- Adapter between a slewing ring's turning inner race and the round table disc above it.
- Datum: ring centre, top face of the inner race.
- Inner race: six M6 threads, 11 deep, on a 208 circle, the first at 30°. Two 6 mm dowels at (±104, 0) stand 6 high; their distance is true to 0.3.
- Fixed outer race: 228 to 268 across, its top 1.5 below the datum.
- Table disc: lies flat on this part. Six M8 screws on a 240 circle, the first at 0°, reach 8 below its underside.
- A pinion that doesn't turn with the table reaches 92 from the centre and, with its washer, 6 above the datum.
- Load: 200 kg anywhere on a 500 disc, 150 N m peak torque.
- The assembly passes a 280 opening; keep it low. 100 a year.

The pinion settles two sizes. It reaches 92 mm from the centre, so the plate is a ring with a 190 mm bore, 3 mm clear of it. It also stands 6 mm above the race, so the plate is 7.5 mm thick and holds the disc 1.5 mm above it.

S235 suits this: it takes M8 threads through the full thickness, and the disc's screws end 1 mm short of the fixed race. Torque loads them lightly, 150 / (0.12 × 6) = 208 N each. The M6 screws into the race are countersunk, since the disc lies flat on top. The blank is laser-cut from 8 mm plate and ground flat for the ring, then drilled in a jig and plated. One dowel gets a close hole and the other a slot 1 mm longer than wide, which absorbs the 0.3 mm scatter.

The model, in OpenSCAD:

```openscad
// Turn plate.

$fn = 96;
FN_LARGE = 360;
eps = 0.01;

CLEAR_6 = 6.6;
SINK_6 = 13.5;  // ISO 10642
DOWEL_SLIP = 6.03;
DOWEL_SLOT = 1;  // by this a dowel's slot is longer than wide
LEAD = 0.5;  // lead-in chamfer

// Spots evenly round a bolt circle.
function ring(circle, count, first = 0) =
    [for (k = [0 : count - 1])
        let (a = first + 360 * k / count)
        circle / 2 * [cos(a), sin(a)]];

DISC_T = 10;
DISC_Z = 305;
DISC_SCREWS = ring(240, 6);
FLATTEN = 0.5;  // ground off each of the two plates that the slewing ring lies between
PLATE_D = 268;
PLATE_T = 12 - FLATTEN;
PLATE_Z = 259;
RING_Z = PLATE_Z + PLATE_T;
RING_H = 15.5;
RING_STEP = 1.5;
INNER_SCREWS = ring(208, 6, 30);
INNER_DOWELS = ring(208, 2);
TURN_PLATE_Z = RING_Z + RING_STEP + RING_H;
TURN_PLATE_BORE = 190;
TURN_PLATE_T = DISC_Z - DISC_T - TURN_PLATE_Z;

module bores(spots, d) {
    for (spot = spots)
        translate([spot.x, spot.y, -eps])
            cylinder(d = d, h = TURN_PLATE_T + 2 * eps);
}

module countersinks(spots, clear, sink) {
    depth = (sink - clear) / 2;
    bores(spots, clear);
    for (spot = spots)
        translate([spot.x, spot.y, TURN_PLATE_T - depth])
            cylinder(r1 = clear / 2, r2 = sink / 2 + eps, h = depth + eps);
}

// A through hole, longer along x by slot, with a lead-in from below.
module dowel_seat(slot = 0) {
    hull()
        for (x = [-slot / 2, slot / 2])
            translate([x, 0, -eps])
                cylinder(d = DOWEL_SLIP, h = TURN_PLATE_T + 2 * eps);
    hull()
        for (x = [-slot / 2, slot / 2])
            translate([x, 0, -eps])
                cylinder(r1 = DOWEL_SLIP / 2 + LEAD + eps, r2 = DOWEL_SLIP / 2, h = LEAD + eps);
}

// A hole for the first dowel, and for the second a slot along x that takes up
// the error in their distance; each has a lead-in.
module dowel_seats(spots) {
    translate(spots[0]) dowel_seat();
    translate(spots[1]) dowel_seat(DOWEL_SLOT);
}

CENTRE = [[0, 0]];

difference() {
    cylinder(d = PLATE_D, h = TURN_PLATE_T, $fn = FN_LARGE);
    bores(CENTRE, TURN_PLATE_BORE, $fn = FN_LARGE);
    countersinks(INNER_SCREWS, CLEAR_6, SINK_6);
    dowel_seats(INNER_DOWELS);
    bores(DISC_SCREWS, 8);
}
```
